A drone's pump sits under a plastic hood, and this cover closes the service opening in the hood's flat top. From the hood's centre, the opening reaches 72 mm to each side, 79 mm forward and 106 mm back, and its front corners are cut off from (±40, -79) to (±72, -36). Four M5 threaded pillars stand under the hood at (±82, 26) and (±74, -52) mm. The cover leaves sideways between leg brackets whose inner faces are 118 mm in front of and behind the centre. Only the -x side is open: at (108, 0) leads rise to the frame through a rubber grommet in the hood's top, 25 mm across. The cover carries no load beyond wash water and handling, and lives in sun and spray. The aircraft takes one; the yearly need is 100.

This is a flat cover on a flat surface, so it is cut by laser from 1.5 mm sheet. ASA stands up to sunlight.

The outline follows the opening with an overlap: 18 mm at the widest sides, where the rear screws are, 7 mm in front and 6 mm behind. That makes it 180 mm wide and 198 mm long, so it slides out between the brackets, which are 236 mm apart. The corners are rounded by 10 mm in front and 26 mm behind.

Four 5.5 mm holes match the pillars. The screws clamp lid and hood together onto these, so the same four screws also hold the hood. The rear pair keeps 5 mm of plastic between hole and edge. The lid sheds water but has no seal, so what lies under it must stand some damp.

The part in build123d (millimetres):

```python
"""Hood lid. It slides out toward -x, between the leg brackets; the front is at -y."""

import math
from build123d import *

CLEAR = {3: 3.4, 4: 4.5, 5: 5.5}  # clearance holes
LID, LID_T = [(48, -86, 10), (90, -52, 10), (90, 34, 10), (78, 112, 26)], 1.5
PILLARS = [(82, 26), (-82, 26), (74, -52), (-74, -52)]


def outline(corners, plane=Plane.XY):
    """A flat face through corners (x, y), or (x, y, radius) where one is rounded."""
    points, edges, ends = [Vector(c[0], c[1]) for c in corners], [], []
    for k, corner in enumerate(corners):
        here = points[k]
        back, on = (points[k - 1] - here).normalized(), (points[(k + 1) % len(points)] - here).normalized()
        half = math.radians(back.get_angle(on)) / 2
        radius = corner[2] if len(corner) > 2 else 0
        reach = radius / math.tan(half)
        ends.append((here + back * reach, here + (back + on).normalized() * (radius / math.sin(half) - radius) if radius else None, here + on * reach))
    for (start, middle, end), following in zip(ends, ends[1:] + ends[:1]):
        if middle is not None:
            edges.append(Edge.make_three_point_arc(start, middle, end))
        if (following[0] - end).length > 1e-6:
            edges.append(Edge.make_line(end, following[0]))
    return plane * Face(Wire(edges))


def both_sides(corners):
    """An outline from its right half."""
    return corners + [(-x, *rest) for x, *rest in reversed(corners)]


with BuildPart() as lid:
    extrude(outline(both_sides(LID)), LID_T)
    with Locations(*PILLARS):
        Hole(CLEAR[5] / 2)

result = lid.part
```
